Needed: the arm that holds a calf cuff behind the leg on a motorised cycle's pedal, 40 a year.

Datum: its pivot axis at the pedal's middle; z up along the shin, x rearward.

- Pivot: serrated locking plates, 24 mm across, bear on the arm 56.5 mm either side of the middle. Each has two 4 mm pins, 8 mm above and below the axis. An M6 bolt with a 6 mm square neck passes through.
- Cuff: its back is a cylinder of 56.5 mm radius about an upright line at x = 113. It takes M4 screws at x = 170, z = 196 and 278.
- Heel and shoe fill the middle to 51 mm each side; the foot tray's ears stand at 65 mm.
- Strap links cross the arm 104 mm from the pivot, on a line rising 46° rearward. They leave a gap 47 mm high, in which the arm must swing at least 15°. The links are 4 mm thick; one lies against the heel and the other against the tray's ear, so the arm must keep between 55 and 61 mm from the middle.
- Load: 150 N square to the shin at z = 327, either way.
- Sweat; visible to the user.

The arm must pass both sides of the heel in a 14 mm gap, of which the links leave it 6 mm, and meet behind the calf. A U of flat steel does this in one piece: a chevron is laser-cut from 4 mm S355, then rolled to a 56.5 mm inside radius. The legs stay straight and flat for the locking plates. They fill 56.5 to 60.5 mm from the middle, which clears the inner link by 1.5 mm but the outer one by only 0.5 mm. So after rolling, with the pivot ends held 113 mm apart inside, the legs are set to a gauge: where the links cross, neither may stand more than 60.8 mm out. About 0.1 mm of coating still fits.

The load makes 150 x 0.327 = 49 N m, half in each leg. A leg 16 mm deep has 4 x 16² / 6 = 171 mm³, so bending gives 144 MPa. Twist in the rolled part adds to that; I estimate 230 MPa at the worst spot, to be tested, against 355 MPa yield. The 16 mm depth also leaves 31 mm of the 47 mm gap. The links' heads are 39 mm wide, and the tilted arm meets their far corner first, which leaves about 16° of swing.

Each leg ends in a 28 mm eye. A square hole keeps the bolt from turning, and two tight holes take the pins. At the back, a tongue tapers from 76 to 28 mm up to the cuff's screws. Powder coating keeps off sweat.

The part in build123d (millimetres):

```python
"""Calf stay. A chevron of flat bar, rolled round its axis z, with a tapering tongue up the back of the cuff.

The origin lies 113 behind the pivot axis and 224 above it; x points rearward and z up along the shin.
"""

import math
from build123d import *

SIDES = (-1, 1)
CLEAR = {3: 3.4, 4: 4.5, 5: 5.5, 6: 6.6}  # ISO 273 clearance holes
PRESS = 0.02  # the holes for the locking plates' pins are so much smaller than the pins
BODY_W = 101
PIVOT = (22, -14)
ROSETTE_T = 3
ROSETTE_PIN = 4
ROSETTE_PINS = [(0, -8), (0, 8)]
EAR = (124, 28)
STAY_W, STAY_T, STAY_ANGLE, STAY_EYE, STAY_SQUARE = 16, 4, 40, 14, 6.8
STAY_R = BODY_W / 2 + 2 * ROSETTE_T
TONGUE_ROOT, TONGUE_W, TONGUE_TOP, TONGUE_CORNER, CUFF_SCREWS = 76, 28, 68, 7, (-28, 54)
STRUT_R = 125
STRAP_SLOPE = 42.5
SHIN_SLOPE = 84
STRUT_ABOVE_EAR = 134
SHIN_R, SHIN_PAD_T = 74, 8
SHIN_SEAT = 5
CALF_R, LEG_DEEP, CUFF_T, LINER_T = 60, 112, 3.5, 8  # inside the liner, and from shin pad to liner: a calf of 345 to 390 round
CUFF_SADDLE = 5
CUFF_R, CUFF_AT = CALF_R + LINER_T + CUFF_T, LEG_DEEP - SHIN_R - CALF_R
STAY_AT = CUFF_R + CUFF_SADDLE - STAY_R  # behind the cuff's axis
SHIN_OUT = SHIN_R + SHIN_PAD_T


def sin(degrees):
    return math.sin(math.radians(degrees))


def cos(degrees):
    return math.cos(math.radians(degrees))


def tan(degrees):
    return math.tan(math.radians(degrees))


def on_strut(slope, ahead=0, below=0):
    """A place under the strut that runs over the instep and up the shin, where it has that slope, or further toward the toes: x points down into the leg, z toward the knee."""
    centre = STRUT_ABOVE_EAR + STRUT_R
    x = EAR[0] - centre * sin(STRAP_SLOPE) + (STRUT_R + below) * sin(slope) - ahead * cos(slope)
    z = EAR[1] + centre * cos(STRAP_SLOPE) - (STRUT_R + below) * cos(slope) - ahead * sin(slope)
    return Pos(x, 0, z) * Rot(0, 90 - slope, 0)


SHIN = on_strut(SHIN_SLOPE, below=SHIN_OUT + SHIN_SEAT)
CALF = SHIN * Pos(CUFF_AT, 0, 0)
STAY = CALF * Pos(STAY_AT, 0, 0)
STAY_PIVOT = (STAY.inverse() * Pos(PIVOT[0], 0, PIVOT[1])).position
STAY_RISE = STAY_ANGLE + 90 - SHIN_SLOPE
STAY_APEX = STAY_PIVOT.Z + (math.pi / 2 * (STAY_R + STAY_T / 2) - STAY_PIVOT.X) * tan(STAY_RISE)


def tongue_outline():
    return pad_outline([(TONGUE_ROOT / 2, STAY_APEX - TONGUE_ROOT / 2 * tan(STAY_RISE)), (TONGUE_W / 2, TONGUE_TOP)], TONGUE_CORNER)


def pad_outline(side, radius):
    """A flat outline from the corners of its right side, bottom to top."""
    with BuildSketch() as outline:
        Polygon(*side, *[(-x, y) for x, y in reversed(side)], align=None)
        fillet(outline.vertices(), radius)
    return outline.sketch


RUN_OUT = 0.1  # the corners' radii run out just past the ends


def wrapped(flat, inside, thickness):
    """A flat outline bent round z to that inside radius, its middle on +x; its edges stay square to the sheet."""
    box, middle = flat.bounding_box(), inside + thickness / 2
    half = math.degrees(box.max.X / middle)
    side = [edge for edge in flat.edges() if min(v.X for v in edge.vertices()) > 0]
    low, high = Wire(side).vertices().sort_by(Axis.Y)[::len(side)]
    with BuildPart() as offcut:
        for far in (inside / 2, 2 * inside):
            seen = lambda x, z: (far * tan(math.degrees(x / middle) - half), z + RUN_OUT * (z - box.center().Y) / box.size.Y)
            with BuildSketch(Plane.YZ.offset(far)):
                with BuildLine():
                    for edge in side:
                        add(Edge.make_spline([seen((edge @ (k / 8)).X, (edge @ (k / 8)).Y) for k in range(9)], parameters=list(range(9))))
                    Polyline(seen(high.X, high.Y), seen(high.X, high.Y + 5), seen(box.max.X + 9, high.Y + 5), seen(box.max.X + 9, low.Y - 5), seen(low.X, low.Y - 5), seen(low.X, low.Y))
                make_face()
        loft(ruled=True)
    cutter = offcut.part.rotate(Axis.Z, half)
    with BuildPart() as sheet:
        with BuildSketch(Plane.XZ.rotated((0, 0, -half - 2))):
            with Locations((inside, box.min.Y)):
                Rectangle(thickness, box.size.Y, align=Align.MIN)
        revolve(axis=Axis.Z, revolution_arc=2 * half + 4)
        add([cutter, cutter.mirror(Plane.XZ)], mode=Mode.SUBTRACT)
    return sheet.part


deep, start, middle = STAY_W / cos(STAY_RISE), STAY_PIVOT.Z - STAY_PIVOT.X * tan(STAY_RISE), STAY_R + STAY_T / 2
tongue = wrapped(tongue_outline(), STAY_R - STAY_T / 2, 2 * STAY_T)
with BuildPart() as chevron:
    for step in range(7):
        with BuildSketch(Plane.XZ.rotated((0, 0, 15 * step))):
            with Locations((middle, STAY_APEX + (start - STAY_APEX) * step / 6)):
                Rectangle(3 * STAY_T, deep)
    loft()
    mirror(about=Plane.XZ)
    add(tongue)
with BuildPart() as stay:
    with BuildSketch():
        Circle(STAY_R + STAY_T)
        Circle(STAY_R, mode=Mode.SUBTRACT)
    extrude(amount=-STAY_PIVOT.Z, both=True)
    add(chevron.part, mode=Mode.INTERSECT)
    for side in SIDES:
        with BuildSketch(Plane.XZ.offset(side * middle)):
            eye = [(STAY_PIVOT.X + s * STAY_W / 2 * sin(STAY_RISE), STAY_PIVOT.Z - s * STAY_W / 2 * cos(STAY_RISE)) for s in SIDES]
            Polygon(*eye, (0, start - deep / 2), (0, start + deep / 2), align=None)
            with Locations((STAY_PIVOT.X, STAY_PIVOT.Z)):
                Circle(STAY_EYE)
                Rectangle(STAY_SQUARE, STAY_SQUARE, mode=Mode.SUBTRACT)  # for the carriage bolt's neck
                with Locations(*ROSETTE_PINS):
                    Circle((ROSETTE_PIN - PRESS) / 2, mode=Mode.SUBTRACT)
        extrude(amount=STAY_T / 2, both=True)
    with Locations(*[Location((STAY_R + STAY_T, 0, z), (0, 90, 0)) for z in CUFF_SCREWS]):
        Hole(CLEAR[4] / 2, 2 * STAY_T)

result = stay.part
```
